A toy robot has a fixed ABS pen tube through its middle, and a hollow gear must turn on that tube and carry a disc with a 30 g figure. In heights from the desk, the tube is 12.7 mm across at its top at 51.8 and widens downward by 0.6° a side, with four ribs at 43.1 to rest on, out to radius 7.8; the PA6 pinion has 12 teeth, module 0.5, profile shift +0.3, stands 15 mm off the axis and spans 42.5 to 46.8, and a fixed floor with a 20.8 mm hole round the axis lies above at 47.3. The disc sits on the gear at 46.8, centres on it with a 15.5 mm bore under a ceiling at 52.1, and has two opposed hooks, 4 mm wide and 1 mm thick, with outer faces at radius 9.4 and 0.5 mm barbs whose tops lie at 45.3. The top takes 64 mN m at most, at a crawl, turns at up to 16 rpm, and 20,000 are made a year.

At 15 mm centres a gear of 48 teeth gives 4:1. Its profile shift is -0.3, to match the pinion's +0.3. Acetal slides on the ABS tube without a bearing, and moulding forms teeth and bore together.

The bore tapers like the tube and keeps 0.2 mm of play on the diameter over its whole length, so the draft costs no guidance. The hub runs from the ribs at 43.1 up to 51.9. Its 15.3 mm upper part centres the disc.

The teeth are 3.5 mm wide. The tooth force is 64 / 12 = 5.3 N, or about 8 MPa at the root.

A 1.3 mm web joins hub and rim. Two windows in it take the hooks, with 0.5 mm inside for them to bend as they enter. The barbs then catch under the web, and the windows' sides pass the torque to the disc.

The part in build123d (millimetres):

```python
"""Top gear."""

import functools
import math
from build123d import *

DRAFT = 0.6
SLOPE = math.tan(math.radians(DRAFT))
SLIP = 0.2
TUBE_Z1 = 51.8
TUBE_D = 12.7
MODULE, BACKLASH, FACE = 0.5, 0.1, 3.5
TOP_GEAR_TEETH = 48
TOP_SHIFT = 0.3
THRUST_Z = 43.1
GEAR_Z1 = 46.8
GEAR_HUB_D = 15.3
GEAR_HUB_Z = 51.9
GEAR_PLAY = 0.2
CENTRING_Z, WEB_Z, GEAR_RECESS_D = GEAR_Z1 + 2.7, GEAR_Z1 - 1.3, 20.4
HOOK_X = 9.4
HOOK_T = 1
HOOK_W = 4
BARB = 0.5
SIDES = [Rot(0, 0, 0), Rot(0, 0, 180)]  # the two hook windows lie half a turn apart


def profile(*points, rounds=()):
    """A half section (radius, z) to revolve; rounds: (corner, radius)."""
    with BuildSketch(Plane.XZ) as half:
        with BuildLine():
            Polyline(*points, close=True)
        make_face()
        for corner, radius in rounds:
            fillet(half.vertices().sort_by_distance((*points[corner], 0))[0], radius)
    return half.sketch


def turned(*points, rounds=()):
    with BuildPart() as body:
        revolve(profile(*points, rounds=rounds), Axis.Z)
    return body.part


def post(d, root, tip):
    """A drafted round post or core pin, d across at its tip."""
    return turned((0, root), (d / 2 + abs(tip - root) * SLOPE, root), (d / 2, tip), (0, tip))


def rib(x0, x1, y0, y1, root, tip, slope=SLOPE):
    """A drafted block or pocket that has these sides at its tip."""
    grow = 2 * abs(tip - root) * slope
    with BuildPart() as body:
        for z, more in ((root, grow), (tip, 0)):
            with BuildSketch(Plane.XY.offset(z)), Locations(((x0 + x1) / 2, (y0 + y1) / 2)):
                Rectangle(x1 - x0 + more, y1 - y0 + more)
        loft(ruled=True)
    return body.part


def teeth(count, shift=0.0, z=0.0):
    """Outline of an involute spur gear of 20 degrees, with a tooth on +x."""
    pressure, pitch_r = math.radians(20), MODULE * count / 2
    base_r, tip_r, root_r = pitch_r * math.cos(pressure), pitch_r + MODULE * (1 + shift), pitch_r - MODULE * (1.25 - shift)
    involute = lambda a: math.tan(a) - a
    thick = MODULE * (math.pi / 2 + 2 * shift * math.tan(pressure)) - BACKLASH / 2
    half = lambda r: thick / (2 * pitch_r) + involute(pressure) - involute(math.acos(min(base_r / r, 1)))
    at = lambda r, a: (r * math.cos(a), r * math.sin(a))
    flank = [root_r, pitch_r, tip_r]
    with BuildSketch(Plane.XY.offset(z)) as outline:
        with BuildLine():
            for k in range(count):
                a, step = 2 * math.pi * k / count, 2 * math.pi / count
                rise, fall = [at(r, a - half(r)) for r in flank], [at(r, a + half(r)) for r in flank[::-1]]
                ThreePointArc(*rise)
                Line(rise[-1], fall[0])
                ThreePointArc(*fall)
                Line(fall[-1], at(root_r, a + step - half(root_r)))
        make_face()
    return outline.sketch


@functools.cache
def make_top_gear():
    hub, low = GEAR_HUB_D / 2, GEAR_Z1 - FACE
    bore = lambda z: (TUBE_D + GEAR_PLAY) / 2 + (TUBE_Z1 - z) * SLOPE
    with BuildPart() as gear:
        extrude(teeth(TOP_GEAR_TEETH, -TOP_SHIFT, low), amount=FACE)
        add(post(GEAR_RECESS_D, low, WEB_Z), mode=Mode.SUBTRACT)
        with Locations(*SIDES):  # windows for the disc's hooks
            add(rib(HOOK_X - HOOK_T - BARB, HOOK_X + 0.08, -(HOOK_W + SLIP) / 2, (HOOK_W + SLIP) / 2, GEAR_Z1, WEB_Z), mode=Mode.SUBTRACT)
        add(post(GEAR_HUB_D + 0.3, GEAR_Z1, THRUST_Z))
        revolve(profile((0, GEAR_Z1), (hub, GEAR_Z1), (hub, CENTRING_Z), (hub - 0.25, GEAR_HUB_Z), (0, GEAR_HUB_Z)), Axis.Z)
        revolve(profile((0, THRUST_Z), (bore(THRUST_Z) + 0.3, THRUST_Z), (bore(THRUST_Z + 0.3), THRUST_Z + 0.3), (bore(GEAR_HUB_Z), GEAR_HUB_Z), (0, GEAR_HUB_Z)),
                Axis.Z, mode=Mode.SUBTRACT)
    return gear.part


result = make_top_gear()
```
